This cover closes the right side of a quadcopter's electronics bay, as one faces its nose, against grit and knocks. From the frame's centre, x to that side, y to the tail and z from the middle plate, it fits between that plate and a top plate at z 25 mm. It is held by two 5 mm posts at (16, −12.5) and (16, 38.5). The second post also carries another cover's eye, 8.2 mm across, above z 20.2; the wall of that flank cover starts at y 42.8, with its outside at x 19.9.

Keep a 46 mm square centred on y 13 free for a circuit board up to z 12, and a 36.5 mm square centred on y 59.25 for a second one, up to the same height. Three motor wires come in at y −8 and again at y 25, along the plate. A USB plug enters at y 13, z 13. A 20 mm battery strap passes under the top plate at y 16. Propellers of 63.5 mm radius turn about (88.7, ±69.3). The boards need air. 500 a year, fitted without tools.

With no tools allowed, the cover has to hold by its own stretch, so I mould it in TPU. Two sleeves with 4.8 mm bores push down over the 5 mm posts. They are open toward the board up to z 12 and closed rings above, and the rear one stops at z 20.2 to leave room for the other eye. The cover is 25.2 mm high, so the top plate squeezes it by 0.2 mm and stops any rattle.

The wall bulges to x 31 at the foot and leans in to 23 at the top. The nearest propeller passes about 4 mm away. The wall is 1.7 mm thick low down. At the top, where knocks land, it is 3 mm measured level, but it leans by about 52° there, so square through it is only about 1.3 mm at z 19.5 and 1.7 mm at the rim. Before the mould is cut, the level thickness at z 19.5 should grow from 2.1 to 2.9 mm, which makes the leaning part about 1.8 mm from there to the rim.

Notches 8 × 3 mm admit the wires, a framed 14 × 8 mm window takes the plug, and a recess 21 mm wide and 2.2 mm deep passes the strap. Slanted slots let air through.

The model, in build123d:

```python
"""Right side cover."""

import math
from build123d import *

BAY_H = 25
THROUGH = 100  # the length of a cut that runs right through
PLAY = 0.2
SQUEEZE = 0.2
COVER_H = BAY_H + SQUEEZE  # the top plate squeezes the covers as it seats on the standoffs
FRONT_POST, MIDDLE_POST, TAIL_POST = (16, -12.5), (16, 38.5), (13, 80)
ESC_ROOM, VIDEO_ROOM, BOARD_ROOM_H = 46, 36.5, 12  # the squares kept free for a 50 A four-in-one speed controller and a video transmitter
STACK_Y, VIDEO_Y = (FRONT_POST[1] + MIDDLE_POST[1]) / 2, (MIDDLE_POST[1] + TAIL_POST[1]) / 2
STRAP_Y, STRAP_W, STRAP_H = (16, VIDEO_Y), 21, 2.2  # ways for two 20 mm battery straps under the top plate
STANDOFF_D = 5
SLEEVE_D, SLEEVE_BORE, SLEEVE_SLIT, EYE_H, LEAD_IN = 8.2, STANDOFF_D - SQUEEZE, 3.6, 5, 0.4  # the sleeves are stretched onto the standoffs
SLEEVE_H = COVER_H - EYE_H  # of a sleeve under a flank cover's eye
COVER_INNER_X = 10
COVER_ROWS = [
    (0, 1.7, [(23, -20.5), (28.4, -16), (31, -3), (31, 22), (28.6, 38.6), (22, 43)]),
    (10, 1.7, [(23, -19), (28.3, -14), (30.9, -2), (30.9, 22), (28.4, 38.3), (22, 42.8)]),
    (19.5, 2.1, [(22.5, -17.5), (27.5, -11), (30.5, 1), (30.3, 22), (27.8, 38), (22, 42.5)]),
    (COVER_H, 3, [(19, -17), (21.5, -10), (23, 1), (23, 22), (22.5, 32), (20, 38)]),
]
COVER_CORNER_R = 4
COVER_RIB_W = 2.4
GILL = [(-4.5, -0.9, 0.6), (0.5, -1.2, 4), (8.5, 0.2, 0.5), (0, 1.3, 4)]
GILL_AT, GILL_SETBACK, GILL_PITCH, GILLS, GILL_X = (-14.5, 6), 1.3, 5.6, 3, 21.5
VENT_Y, VENT_Z, VENT_PITCH, VENTS, VENT_L, VENT_W, VENT_LEAN, VENT_X = 7.5, 15.5, 8, 4, 17, 2.2, 20, 24
WIRE_NOTCH_Y, WIRE_NOTCH_W, WIRE_NOTCH_H = (-8, 25), 8, 3  # for three motor wires each
USB_Z, USB_W, USB_H, USB_RIM = 13, 14, 8, 1.6  # a USB-C plug reaches the flight controller from either side
STRAP_SHELF_X, STRAP_SHELF_T, STRAP_RAMP_X, STRAP_RAMP_ANGLE = 19, 1.6, 21, 40
FLANK = [(19.9, 0), (19.9, 10), (18, 19.5), (15, COVER_H)]
UP = (Align.CENTER, Align.CENTER, Align.MIN)


def pairs(*points):
    """Each point and its twin on the left."""
    return [(side * x, y) for x, y in points for side in (1, -1)]


def outline(corners):
    """A face through the corners, each rounded by its radius."""
    with BuildSketch() as sketch:
        Polygon(*[(x, y) for x, y, _ in corners], align=None)
        for x, y, radius in corners:
            if radius:
                fillet(sketch.vertices().sort_by_distance((x, y, 0))[0], radius)
    return sketch.sketch


def cover_body(depth):
    """The side cover's body, so many walls under its skin: 0 is its outside, 1 the room inside it."""
    sections = []
    for height, wall, plan in COVER_ROWS:
        corners = [(0, plan[0][1], 0), *[(x, y, COVER_CORNER_R) for x, y in plan], (0, plan[-1][1], 0)]
        face = offset(outline(corners), -depth * wall) if depth else outline(corners)
        sections.append(Plane.XY.offset(height) * face)
    return loft(sections, ruled=True)


def board_rooms():
    """What the speed controller and the video transmitter take in plan, with the slits of the sleeves that stand beside them."""
    with BuildSketch() as sketch:
        for y, size in ((STACK_Y, ESC_ROOM), (VIDEO_Y, VIDEO_ROOM)):
            with Locations((0, y)):
                Rectangle(size, size)
        for post, align in ((FRONT_POST, Align.MIN), (MIDDLE_POST, Align.CENTER), (TAIL_POST, Align.MAX)):
            with Locations(*pairs(post)):
                Rectangle(SLEEVE_SLIT, SLEEVE_D, align=(Align.CENTER, align))
    return sketch.sketch


def sleeve_bore():
    """The room of a standoff in a sleeve, upward from z = 0, with its lead-in."""
    with BuildPart() as part:
        Cylinder(SLEEVE_BORE / 2, THROUGH, align=UP)
        Cone(SLEEVE_BORE / 2 + LEAD_IN, SLEEVE_BORE / 2, LEAD_IN, align=UP)
    return part.part


def cover_recesses():
    """The way of the battery strap and the room of the flank cover's eye, in a side cover's top."""
    strap_z, eye_room = BAY_H - STRAP_H, SLEEVE_D / 2 + PLAY
    ramp_top = STRAP_RAMP_X + 2 * STRAP_H / math.tan(math.radians(STRAP_RAMP_ANGLE))
    strap_way = outline([(0, strap_z, 0), (STRAP_RAMP_X, strap_z, STRAP_H), (ramp_top, BAY_H + STRAP_H, 0), (0, BAY_H + STRAP_H, 0)])
    with BuildPart() as part:
        extrude(Plane.XZ.offset(-STRAP_Y[0]) * strap_way, STRAP_W / 2, both=True)
        with Locations((MIDDLE_POST[0] + eye_room, MIDDLE_POST[1] - eye_room, SLEEVE_H)):
            Box(THROUGH, THROUGH, THROUGH, align=(Align.MAX, Align.MIN, Align.MIN))
    return part.part


hand = 1

body, room = cover_body(0), cover_body(1)
with BuildPart() as part:
    with BuildSketch():
        with Locations(MIDDLE_POST):
            Rectangle(THROUGH, COVER_RIB_W, align=(Align.MIN, Align.CENTER))
    extrude(amount=SLEEVE_H)
    with Locations(FRONT_POST):
        Box(SLEEVE_BORE + COVER_RIB_W / 2, THROUGH, COVER_H, align=(Align.CENTER, Align.MAX, Align.MIN))
    with Locations((STRAP_SHELF_X, STRAP_Y[0], BAY_H - STRAP_H - STRAP_SHELF_T)):
        Box(THROUGH, STRAP_W + 2 * STRAP_SHELF_T, THROUGH, align=(Align.MIN, Align.CENTER, Align.MIN))
    add(body, mode=Mode.INTERSECT)
    add(body - room)
    add(cover_recesses(), mode=Mode.SUBTRACT)
    split(bisect_by=Plane.YZ.offset(COVER_INNER_X))
    with Locations(MIDDLE_POST, (FLANK[0][0] + PLAY, MIDDLE_POST[1] + COVER_RIB_W / 2)):
        Box(THROUGH, THROUGH, THROUGH, align=(Align.MAX, Align.MIN, Align.MIN), mode=Mode.SUBTRACT)
    for post, height in ((FRONT_POST, COVER_H), (MIDDLE_POST, SLEEVE_H)):
        with Locations(post):
            Cylinder(SLEEVE_D / 2, height, align=UP)
            add(sleeve_bore(), mode=Mode.SUBTRACT)
    extrude(board_rooms(), BOARD_ROOM_H, mode=Mode.SUBTRACT)
    with Locations(MIDDLE_POST):
        Box(SLEEVE_D, SLEEVE_D, BOARD_ROOM_H, align=(Align.MAX, Align.CENTER, Align.MIN), mode=Mode.SUBTRACT)
    with BuildSketch(Plane.YZ.offset(GILL_X)):
        with Locations(*[(GILL_AT[0] + k * GILL_SETBACK, GILL_AT[1] + k * GILL_PITCH) for k in range(GILLS)]):
            add(outline(GILL))
    extrude(amount=THROUGH, mode=Mode.SUBTRACT)
    with BuildSketch(Plane.YZ.offset(VENT_X)):  # slanted vents, the USB window and notches for the motor wires
        with Locations(*[(VENT_Y + k * VENT_PITCH, VENT_Z) for k in range(VENTS)]):
            SlotOverall(VENT_L, VENT_W, rotation=90 + VENT_LEAN)
        with Locations((STACK_Y, USB_Z)):
            Rectangle(USB_W + 2 * USB_RIM, USB_H + 2 * USB_RIM, mode=Mode.SUBTRACT)
            RectangleRounded(USB_W, USB_H, USB_RIM)
        with Locations(*[(y, 0) for y in WIRE_NOTCH_Y]):
            RectangleRounded(WIRE_NOTCH_W, 2 * WIRE_NOTCH_H, WIRE_NOTCH_H / 2)
    extrude(amount=THROUGH, mode=Mode.SUBTRACT)
    if hand < 0:
        mirror(about=Plane.YZ, mode=Mode.REPLACE)

result = part.part
```
